A freezer box holds 100 tubes in a ten by ten grid. The grid is built from strips, nine each way, crossing at right angles: 1.8 million strips a year, so one shape should serve both directions.

- The box is 125.4 mm square inside, and its lid is 33.3 mm above the floor. The grid stands loose on the floor, and the box walls close the outer cells.
- Tubes are 7.9 mm across the body, 10 mm across the rim and 31 mm long. The underside of the rim is 29 mm up. They are picked out by their caps. Each cell needs at least 11 mm clear.
- A leaning tube must not put its cap into the next cell.
- The grid has to lift out whole when pulled by any one strip, for washing with water or ethanol.
- It is stored at -80 °C and put together at room temperature, by hand in a jig.

Washing rules out card, so the strip is die-cut from 0.5 mm PP sheet. Nine slots at 12.5 mm pitch give 12 mm cells. The strip is 124 mm long, 1.4 mm less than the box, and shrinks about 1 mm more in the freezer, so it only gets looser.

At 28 mm high, it catches the rim of a tube leaning 11°. The cap of one leaning less can still reach about 0.9 mm into the next cell, a small miss; a 30 mm strip would leave too little cap to grip.

The slots are 0.6 mm wide and 14.2 mm deep, just over half the height, so crossing strips finish flush. Plain slots would let a strip pull out alone. Each slot therefore has a barb across it near the mouth, which drops into a 3 x 4 mm notch in the crossing strip's plain edge. Opposite the barb the slot's side slopes back, leaving about 0.7 mm for the 0.5 mm sheet to bend past. PP is brittle at -80 °C, so the grid should be taken apart only when warm.

The part in build123d (millimetres):

```python
"""Divider strip. Nine stand with their slots up, and nine cross them with their slots down and lock"""

from build123d import *

CELLS = 10
PITCH = 12.5  # cells 12 square
STRIP = 0.5
STRIP_LENGTH = 124  # 1.4 less than the base is inside
STRIP_HEIGHT = 28
STRIP_R = 1.5
SLOT = 0.6
SLOT_DEPTH = STRIP_HEIGHT / 2 + 0.2
SLOT_MOUTH = 3
SLOT_RELIEF = 9  # depth of the slope that faces the barb, where the crossing strip bends aside
BARB_RAMP, BARB_DEPTH = 2.2, 3.8  # from the mouth; the barb reaches right across the slot
NOTCH, NOTCH_DEPTH = 3, 4  # in the plain edge; it takes the crossing strip's barb
GRID = [(i - CELLS / 2) * PITCH for i in range(1, CELLS)]
SLOT_OUTLINE = [(-SLOT_MOUTH / 2, 0), (-SLOT / 2, -SLOT_RELIEF), (-SLOT / 2, -SLOT_DEPTH), (SLOT / 2, -SLOT_DEPTH),
                (SLOT / 2, -BARB_DEPTH), (-SLOT / 2, -BARB_DEPTH), (-SLOT / 2, -BARB_RAMP), (SLOT_MOUTH / 2, 0)]
FROM_FOOT = (Align.CENTER, Align.MIN)

with BuildPart() as strip:
    with BuildSketch():
        RectangleRounded(STRIP_LENGTH, STRIP_HEIGHT, STRIP_R)
        with Locations([(x, STRIP_HEIGHT / 2) for x in GRID]):
            Polygon(*SLOT_OUTLINE, align=None, mode=Mode.SUBTRACT)
        with Locations([(x, -STRIP_HEIGHT / 2) for x in GRID]):
            Rectangle(NOTCH, NOTCH_DEPTH, align=FROM_FOOT, mode=Mode.SUBTRACT)
    extrude(amount=STRIP / 2, both=True)

result = strip.part
```
